Design the part that joins the 24 wire ends of a motor's twelve coils to three phase leads and a star point. Each phase has four coils in parallel and carries 8.8 A, 23 A at peak, at 200 V.

Datum: the shaft axis, with 90° up. The wire ends, 0.6 mm thick, stand parallel to the axis in pairs at 15°, 45° and so on. Each pair lies 26 mm out along its angle and 3.3 mm to either side. The part rests on twelve plastic posts at the same angles, 5.6 wide, between radii 38.1 and 39.7. The rotor is 43 mm across, and a housing bore of 80.4 mm surrounds the part.

Three phase leads and two thin brake leads, 2.2 and 1.2 mm over their insulation, come in from the top ahead of the part, through an opening 14 mm wide, and must pass to its rear. The winding reaches about 120 °C. Yearly need: 3,000.

Twenty-four joints by hand would be slow and easy to cross, so a printed circuit ring does the wiring. I use 1.6 mm FR4 with four layers, one for each phase and one for the star point.

The ring is 79 mm outside, which covers most of each post's top and clears the 80.4 mm bore by 0.7 mm all round. Its 46 mm bore clears the rotor by 1.5 mm.

The coil ends drop into 1 mm holes, which leaves 0.4 mm for wires that are never quite straight. Three 1.8 mm holes at radius 35.5, at 60°, 120° and 150°, take the stripped phase leads near the opening. A notch at the top, 13 mm wide and cut in to radius 35, lets all five leads pass to the rear without lying over an edge in the gap outside the ring.

The model, in build123d:

```python
"""Connection board."""

import math
from build123d import *

SLOTS = 12
TAIL_R, TAIL_OFF = 26, 3.3
BOARD_D, BOARD_BORE, BOARD_T, TAIL_HOLE, LEAD_HOLE = 79, 46, 1.6, 1, 1.8
LEAD_R, LEAD_ANGLES, NOTCH_W, NOTCH_R = 35.5, (60, 120, 150), 13, 35
TOOTH_ANGLES = [(k + 0.5) * 360 / SLOTS for k in range(SLOTS)]


def polar(r, angle):
    return r * math.cos(math.radians(angle)), r * math.sin(math.radians(angle))


def on_circle(d, angles=(45, 135, 225, 315)):
    return [polar(d / 2, a) for a in angles]


def tail_spots(angle):
    return [Vector(TAIL_R, way * TAIL_OFF).rotate(Axis.Z, angle) for way in (-1, 1)]


with BuildPart() as board:
    with BuildSketch():
        Circle(BOARD_D / 2)
        Circle(BOARD_BORE / 2, mode=Mode.SUBTRACT)
        with Locations((0, NOTCH_R + 5)):  # way to the rear for the leads from the opening at the top
            RectangleRounded(NOTCH_W, 10, 1.5, mode=Mode.SUBTRACT)
        with Locations([spot for angle in TOOTH_ANGLES for spot in tail_spots(angle)]):
            Circle(TAIL_HOLE / 2, mode=Mode.SUBTRACT)
        with Locations(on_circle(2 * LEAD_R, LEAD_ANGLES)):
            Circle(LEAD_HOLE / 2, mode=Mode.SUBTRACT)
    extrude(amount=BOARD_T)

result = board.part
```
